- Holds the end of a pivot pin in a toy lift that children build themselves.
- The pin is an M2 thread-forming screw, 12 mm long with 0.4 mm pitch, passed through two or three 2 mm sheets. At least 5.8 mm of it comes out at the far side.
- The child turns the screw until the sheets touch, then eases it a quarter turn so that they swing freely. That setting must stay put while the pivot works back and forth.
- It bears on the last sheet, round a 2.15 mm hole.
- Side load about 1 N. Water may reach it.
- Held in the fingers while the screw is driven.
- Twelve per lift, so 600,000 a year.

An ordinary nut would turn loose once the screw is eased. I mould a plain sleeve in HDPE with a 1.6 mm bore and let the screw form its own thread, 0.2 mm deep all round. The plastic presses on the thread and holds the setting, and the mould needs no threaded core.

It is 3.5 mm long. Less the 0.3 mm chamfers that start the screw at either end, 2.9 mm of bore remains, about seven turns. The screw reaches right through even on a three-sheet stack.

The wide face, 5.6 mm across, bears on the wood well outside the 2.15 mm hole. From there the body narrows to 5.2 mm, which is the draft for ejection, and its far edge is rounded to 0.5 mm for the fingers. The wall is 2 mm at the wide end, thick enough not to split as the thread forms.

CAD program (FreeCAD, mm):

```python
"""Retainer."""

import FreeCAD as App
import Part
from FreeCAD import Vector

LEAD_IN = 0.3
RETAINER = dict(d=5.6, length=3.5, bore=1.6)  # the bore is the pilot in which the pin forms its thread
SLEEVE_TAPER, SLEEVE_R = 0.4, 0.5
size = RETAINER

body = Part.makeCone(size["d"] / 2, (size["d"] - SLEEVE_TAPER) / 2, size["length"])
top_edges = [e for e in body.Edges if abs(e.CenterOfMass.z - size["length"]) < 1e-6]
body = body.makeFillet(SLEEVE_R, top_edges)
body = body.cut(Part.makeCylinder(size["bore"] / 2, size["length"] + 2, Vector(0, 0, -1)))
bore_edges = [
    e for e in body.Edges
    if isinstance(e.Curve, Part.Circle) and abs(e.Curve.Radius - size["bore"] / 2) < 1e-6
]
body = body.makeChamfer(LEAD_IN, bore_edges)

result = body
Part.show(result)
```
